An LED board in a sealed underwater lamp gives off about 11 W, and the lamp's aluminium body is cooled by the sea. Carry the board and bring its heat to the body. The body's bore is 56 mm and ends on a ledge, 1.5 mm wide, which is the datum. The board is a disc, 52 mm across and 1.6 thick, held by two M3 × 6 screws opposite each other on 22 mm radius. Two leads of 2 mm come up through the middle. A reflector, 55.8 mm across, must rest 7.2 mm above the ledge, with its underside 1.6 mm over the board's top and none of its weight on the LEDs. The screws' heads, 3 mm high, reach into two pockets in its underside, 5.8 mm across and 2 mm deep. Everything goes in from the front. Dry inside; 80 a year.

Heat decides the material: 6061, turned, left bare and bonded into the bore with thermal epoxy. At 55.95 mm outside, the film of glue is thin.

The piece is a shallow cup. Its floor carries the board over its whole face. The reflector's height leaves 4 mm for that floor, and that is enough: heat spread over a disc and led to its edge warms the middle by 11 / (4π × 167 × 0.004) = 1.3 K.

The wall rises 3.2 mm from the floor and carries the reflector, so nothing presses on the LEDs. It is 1.5 mm thick, and its 53 mm inside leaves the board 0.5 mm all round.

An 8 mm hole in the middle passes both leads. The two M3 threads go right through the floor, which avoids blind tapping in 4 mm.

The model, in build123d:

```python
"""LED seat. z points to the lamp's front; the body's ledge, the datum, lies at z = -29.2."""

import math
from build123d import *

COARSE = {3: 0.5, 4: 0.7, 5: 0.8, 6: 1, 8: 1.25, 10: 1.5}
DOWN = (0, 0, -1)
LED_BOARD_Z = -25.2
REFLECTOR_Z, LED_SEAT_Z = -22, LED_BOARD_Z - 4
LED_SEAT_OUT, LED_SEAT_IN = [(55.95, LED_SEAT_Z, 0.3), (55.95, REFLECTOR_Z, 0.3)], [(8, LED_SEAT_Z), (8, LED_BOARD_Z), (53, LED_BOARD_Z), (53, REFLECTOR_Z)]
LED_SCREW = (22, 22.5)


def sin(angle):
    return math.sin(math.radians(angle))


def cos(angle):
    return math.cos(math.radians(angle))


def polar(radius, angle, *z):
    return (radius * cos(angle), radius * sin(angle), *z)


def edge_of(outline, inside=False):
    """A turned outline with its chamfers and radii drawn in: (diameter, z, radius of the arc that ends there, positive if it turns left)."""
    beyond = 1000 if inside else 0
    spots = [Vector(beyond, outline[0][1]), *(Vector(p[0] / 2, p[1]) for p in outline), Vector(beyond, outline[-1][1])]
    drawn = []
    for before, here, after, given in zip(spots, spots[1:], spots[2:], outline):
        if len(given) == 2:
            drawn.append((2 * here.X, here.Y, 0))
            continue
        into, out, size = (here - before).normalized(), (after - here).normalized(), given[2]
        back = size if size > 0 else -size * math.tan(math.radians(into.get_angle(out)) / 2)
        a, b = here - into * back, here + out * back
        drawn += [(2 * a.X, a.Y, 0), (2 * b.X, b.Y, 0 if size > 0 else math.copysign(size, into.cross(out).Z))]
    return drawn


def half_section(out, bore=None, grooves=(), inner_grooves=()):
    """The half section of a turned piece, to be revolved about Z."""
    bore = edge_of(bore, True) if bore else [(0, out[0][1], 0), (0, out[-1][1], 0)]
    out = edge_of(out)
    bore = [(0, out[0][1], 0)] * (bore[0][1] > out[0][1]) + bore + [(0, out[-1][1], 0)] * (bore[-1][1] < out[-1][1])
    with BuildSketch(Plane.XZ) as section:
        with BuildLine():
            for side in (out, bore, [out[0], bore[0]], [(*out[-1][:2], 0), (*bore[-1][:2], 0)]):
                for (d0, z0, _), (d1, z1, radius) in zip(side, side[1:]):
                    if radius:
                        RadiusArc((d0 / 2, z0), (d1 / 2, z1), -radius)
                    else:
                        Line((d0 / 2, z0), (d1 / 2, z1))
        make_face()
        for floor, z, width in grooves:
            with Locations((floor / 2, z)):
                Rectangle(20, width, align=(Align.MIN, Align.MIN), mode=Mode.SUBTRACT)
        for floor, z, width in inner_grooves:
            with Locations((0, z)):
                Rectangle(floor / 2, width, align=(Align.MIN, Align.MIN), mode=Mode.SUBTRACT)
    return section.sketch


def hole(at, along, d, depth, **more):
    return dict(at=tuple(at), along=tuple(along), d=d, depth=depth, **more)


def tapped(at, along, size, length, pitch=None, depth=None):
    pitch = pitch or COARSE[size]
    steps = 20 if size - pitch < 13 else 4  # drills to the mm
    return hole(at, along, round((size - pitch) * steps) / steps, depth or length + 2 * pitch + 0.5, tap=size, tap_depth=length, pitch=pitch)


def drilled(holes):
    """What drills, taps and countersinks take away; a thread stands at its major diameter."""
    cutters = []
    for h in holes:
        r, depth = h.get("ream", h["d"]) / 2, h["depth"]
        rim = [(r, -0.01)]
        if "tap" in h:
            rim = [(h["tap"] / 2, -0.01), (h["tap"] / 2, h["tap_depth"]), (r, h["tap_depth"])]
        if "countersink" in h:
            rim = [(h["countersink"] / 2 + 0.01, -0.01), (r, h["countersink"] / 2 - r)]
        tip = r / math.tan(math.radians(h.get("angle", 118) / 2))
        with BuildPart() as cutter:
            with BuildSketch(Plane.XZ):
                Polygon((0, -0.01), *rim, (r, depth), (0, depth + round(tip, 6)), align=None)
            revolve(axis=Axis.Z)
        cutters.append(Location(Plane(h["at"], z_dir=h["along"])) * cutter.part)
    return cutters


LED_SCREWS = [polar(LED_SCREW[0], LED_SCREW[1] + turn) for turn in (0, 180)]
LED_SEAT_HOLES = [tapped((*at, LED_BOARD_Z), DOWN, 3, 5.5) for at in LED_SCREWS]

with BuildPart() as seat:
    revolve(half_section(LED_SEAT_OUT, LED_SEAT_IN), Axis.Z)
    add(drilled(LED_SEAT_HOLES), mode=Mode.SUBTRACT)

result = seat.part
```
